This spindle carries the code disc of a motor's encoder at up to 3,000 rpm. Distances are from its driven end.

- 0 to 5 mm: a coupling hub, bore 6 mm with a flat 2.5 mm from the axis, bonded on once the spindle is in its bearings. The hub's lugs lie square to that flat.
- 7.2 to 12.2: bearing 8 × 16 × 5. 14.2 to 20.2: bearing 8 × 19 × 6. Both are already in the housing and are bonded to the spindle, which enters from the disc's side.
- 22.7: underside of a glass disc, 36 mm outside, 10 mm bore, 1 thick. A ring magnet, 16 × 10 × 1 mm, lies on it.
- 25.7: a fixed circuit board with a 4 mm hole on the axis. Through it a screwdriver must turn the spindle, and show where the lugs point.

An LED stands below the disc, from 12.5 mm radius outward. Torque is about 0.02 N m. 20,000 a year.

The order of assembly sets the steps: everything that passes the bearings gets no thicker than 8 mm, and the diameter grows toward the disc. Nearly all of it is round, so it is turned from bar. Stainless 303 cuts cleanly and needs no plating on the bonded seats.

A 5.95 mm stub with a milled flat takes the hub. One 7.98 mm journal serves both bearings, with 0.01 mm a side for the bond. A 10.5 mm neck stops against the inner ring of the larger bearing at 20.2 mm, and is small enough to stay off the outer one.

The table below the disc is 18 mm wide and 1.5 thick, well inside the LED. A 9.96 mm spigot centres disc and magnet. It ends at 25 mm, 0.7 under the board.

Across its end runs a slot 1.5 mm wide and 1.2 deep, in line with the lugs, so the screwdriver both turns the spindle and shows its angle.

The part in FreeCAD (millimetres):

```python
"""Encoder spindle."""

import FreeCAD as App
import Part
from FreeCAD import Vector

BACK_X = 92
BOND_PLAY = 0.02  # the encoder's bearings are bonded inside and out, and cure under their preload
STUB_D, STUB_FLAT, STUB_PLAY, STUB_X = 6, 2.5, 0.05, 83  # the flat drives a coupling hub
HUB_T = 5
SLIDER_T = 7
SLIDER_GAP = 0.4
SLIDER_X = STUB_X + HUB_T + SLIDER_GAP
SPINDLE_X = SLIDER_X + SLIDER_T + SLIDER_GAP
DISC_BEARING, DISC_BEARING_Z = (8, 19, 6), 18  # 698
TOWER_TOP = DISC_BEARING_Z + DISC_BEARING[2]
DISC_BORE = 10
DISC_T = 1
DISC_Z = 26.5
TABLE_D, TABLE_T, NECK_D = 18, 1.5, 10.5  # the spindle's flange
TURN_MAGNET_T = 1
DRIVER_SLOT_W = 1.5
DRIVER_SLOT_DEPTH = 1.2


def half_section(*points):
    """The half section (radius, z) of a round piece."""
    corners = [Vector(r, 0, z) for r, z in points]
    return Part.Face(Part.makePolygon(corners + corners[:1]))


def spindle_steps():
    """From the coupling stub to the spigot of disc and magnet; z = 0 is the stub's end."""
    stub, journal, spigot, c = (STUB_D - STUB_PLAY) / 2, (DISC_BEARING[0] - BOND_PLAY) / 2, DISC_BORE / 2 - 0.02, 0.3
    shoulder, table = BACK_X + TOWER_TOP - SPINDLE_X, BACK_X + DISC_Z - SPINDLE_X
    end = table + DISC_T + TURN_MAGNET_T
    return [(stub - c, 0), (stub, c), (stub, HUB_T), (journal - c, HUB_T), (journal, HUB_T + c), (journal, shoulder), (NECK_D / 2, shoulder),
            (NECK_D / 2, table - TABLE_T), (TABLE_D / 2, table - TABLE_T), (TABLE_D / 2, table), (spigot, table), (spigot, end), (spigot - c, end + c)]


top = spindle_steps()[-1][1]
spindle = half_section((0, 0), *spindle_steps(), (0, top)).revolve(Vector(0, 0, 0), Vector(0, 0, 1), 360)
flat = Part.makeBox(STUB_D, STUB_D, HUB_T, Vector(STUB_FLAT - STUB_PLAY / 2, -STUB_D / 2, 0))
slot = Part.makeBox(TABLE_D, DRIVER_SLOT_W, DRIVER_SLOT_DEPTH,
                    Vector(-TABLE_D / 2, -DRIVER_SLOT_W / 2, top - DRIVER_SLOT_DEPTH))
spindle = spindle.cut(flat).cut(slot).removeSplitter()

result = spindle
Part.show(result)
```
